Design the lowest note of a twelve-note hand chime, a bar that hangs on a cord and rings when a mallet strikes it.

- Fundamental between 3 and 3.8 kHz.
- It hangs upright on a loop of 1.5 mm cord that crosses it from front to back near the top. The cord is threaded doubled, with a needle.
- The next note hangs 24.5 mm to the side. To leave room for the mallet, this one may be 12.5 mm wide at most.
- Length up to 150 mm, mass up to 18 g.
- The loop must hold when the note is pulled down with 90 N, and mustn't be sawn through in 20,000 runs of the mallet.
- Eleven shorter notes are to share its section and drilling jig, and hang on equal loops with their tops level.
- It is wiped with a damp cloth and should look gold.
- 20,000 of this length a year; 240,000 notes in all.

A tube gives stiffness for little mass. Stock aluminium pipe in 6063-T6, 10.2 mm outside with a 1.6 mm wall, fits the width and can be anodised and dyed gold. With k = √(10.2² + 7²)/4 = 3.09 mm, a length of 127 mm gives 3.56 × 0.00309 × 5,050/0.127² = 3.4 kHz. The tube weighs 14.7 g.

A 3.8 mm hole through both walls passes the doubled cord, which needs 3 mm. It lies 10 mm below the top. The node, 28 mm down, would ring longer, but it moves with the length, and the shorter notes must share this jig and loop.

The upper rims of the hole rest on the cord, so a 90° countersink of 4.3 mm breaks the outer edge there. That leaves 1.35 mm of wall to bear: at 90 N, 45/(1.5 × 1.35) = 22 MPa, which the alloy takes easily. Wear of the cord still needs a test. The ends are sawn square and stay open, so the anodising baths drain.

The part in CadQuery (millimetres):

```python
"""Tube 127."""

import cadquery as cq

TUBE_D = 10.2  # DN6 (1/8 inch) pipe, the stock size next to 10
TUBE_WALL = 1.6
LONGEST = 127
TUBE_HOLE, TUBE_HOLE_DOWN = 3.8, 10
TUBE_SINK = 4.3  # a countersink breaks the rim that lies on the cord


def make_tube(length):
    """Origin in the middle of the top end."""
    tube = cq.Workplane("XY").circle(TUBE_D / 2).circle(TUBE_D / 2 - TUBE_WALL).extrude(-length)
    for side in (-1, 1):
        plane = cq.Plane(origin=(0, side * TUBE_D / 2, -TUBE_HOLE_DOWN), xDir=(1, 0, 0), normal=(0, side, 0))
        tube = tube.copyWorkplane(cq.Workplane(plane)).cskHole(TUBE_HOLE, TUBE_SINK, 90, depth=TUBE_D / 2)
    return tube


result = make_tube(LONGEST)
```
